A removable roller plate, 6 mm thick, is bolted up against the 4 mm stainless floor of a robot carriage's channel, and this part receives one of its two M10 x 20 bolts on the inside, where no spanner can hold a nut. The bolt's axis is 37 mm from the inner face of the channel's web, which meets the floor in a 5 mm inside radius, and 34 mm from the floor's open edge. The roller loads the joint with up to 1 kN sideways. Wet surroundings; 4,000 pieces a year.

A 4 mm floor is too thin to hold an M10 thread, so the thread needs its own thickness. The bolt passes 6 mm of plate and 4 mm of floor, which leaves 10 mm. I make the pad exactly that thick, and the bolt's end comes flush with its top.

It is a 36 mm square of stainless 304, cut by laser, tapped M10 in the middle and welded to the floor. The square shape gives straight edges to weld, and the welds keep the pad from turning when the bolt is tightened. It stays 19 mm from the web, clear of the bend, and 16 mm from the open edge. The corners have a 4 mm radius. A loose nut would be cheaper, but it would be lost the first time the roller plate came off.

CAD program (CadQuery, mm):

```python
"""Keeper pad."""

import cadquery as cq

PAD = 10


def make_keeper_pad():
    return (
        cq.Workplane("XY")
        .rect(36, 36)
        .extrude(PAD)
        .edges("|Z")
        .fillet(4)
        .faces(">Z")
        .workplane()
        .hole(2 * 5)
    )


result = make_keeper_pad()
```
